- Pressure vessel under an aluminium heat exchanger, where water leaves the chilled air.
- Datum: the exchanger's underside, 100 × 80 mm; depths run down from it. Air and water arrive from five 8 mm wide passages, the outer two 6 mm inside the 80 mm width.
- Contents: a tray 17 to 20 mm down; a mesh pad 60 to 120 mm down, filling the section round a 32 mm pipe; a splash plate, underside 156 mm down. Up to 45 ml of water gathers below that.
- 0.0042 m³/s of air rises through the pad, at 1 m/s at most.
- It leaves to the right into a riser, 72 mm wide inside, its floor 54 mm down.
- Left: a 10 mm probe pocket, 39 mm down. Back: two mounting posts, 84 mm down.
- A separate 10 mm floor closes the bottom; insulation begins 183 mm down.
- 14 bar, tested at 21 bar.
- 1200 a year.

The outline is the exchanger's own, 100 × 80 mm, so that one seam joins them all round. I saw the body from a 6061 box extrusion: the four walls then have no welded corners, and only a window and a hole remain to be cut.

- Flat walls bend, most of all at the corners. The moment there is 1.4 × (91³ + 71³) / (12 × 162) = 800 N mm per mm. With 9 mm walls this gives 6 × 800 / 9² + 5 = 64 MPa. In the same outline, 6 mm walls would reach about 150 MPa, too much for welded 6061.
- The window weakens one wall, so the vessel needs its proof test.
- Inside, 82 × 62 mm less the pipe leaves 42 cm² of mesh, and 1.0 m/s: just within the limit, with nothing to spare.
- The walls cover 3 of the 8 mm of both outer passages, which I accept.
- Height 170 mm leaves 14 mm under the splash plate, or 70 ml.
- The window, 48 × 30 mm, has its sill level with the riser's floor, so no water stands there.

CAD program (OpenSCAD, mm):

```openscad
// Separator body. z = 0 is its lower end, 170 mm under the exchanger; x points right and y to the back.
// CORE_Z, SUMP_Z, SUMP_WINDOW_Z and POCKET_Z are heights above the foot of the whole machine.

$fn = 96;

EDGE_BREAK = 0.5;
WELD_PLAY = 0.2;
CORE_Z = 384;
CORE_WIDTH = 100;
WET_LAYERS = 5;
WET_GAP = 8;
COLD_GAP = 5;
PARTING = 1;
CAP_SHEET = 6;
LAYER_PITCH = WET_GAP + COLD_GAP + 2 * PARTING;
CORE_DEPTH = (WET_LAYERS - 1) * LAYER_PITCH + WET_GAP + 2 * CAP_SHEET;
SUMP_HEIGHT = 170;
SUMP_WALL = 9;
SUMP_CORNER = 6;
SUMP_Z = CORE_Z - SUMP_HEIGHT;
SUMP_WINDOW = [48, 30];
SUMP_WINDOW_R = 8;
SUMP_WINDOW_Z = 345;
POCKET_D = 10;
POCKET_Z = SUMP_WINDOW_Z;
SUMP_INSIDE = [CORE_WIDTH - 2 * SUMP_WALL, CORE_DEPTH - 2 * SUMP_WALL];
eps = 0.01;

// Rounded rectangle, centred on the origin.
module pad(size, radius) {
    offset(r = radius)
        square([size[0] - 2 * radius, size[1] - 2 * radius], center = true);
}

difference() {
    linear_extrude(SUMP_HEIGHT)
        pad([CORE_WIDTH, CORE_DEPTH], EDGE_BREAK);

    translate([0, 0, -eps])
        linear_extrude(SUMP_HEIGHT + 2 * eps)
            pad(SUMP_INSIDE, SUMP_CORNER);

    translate([0, 0, SUMP_WINDOW_Z - SUMP_Z])
        rotate([90, 0, 90])
            linear_extrude(CORE_WIDTH)
                pad(SUMP_WINDOW, SUMP_WINDOW_R);

    translate([0, 0, POCKET_Z - SUMP_Z])
        rotate([0, -90, 0])
            cylinder(d = POCKET_D + WELD_PLAY, h = CORE_WIDTH);
}
```
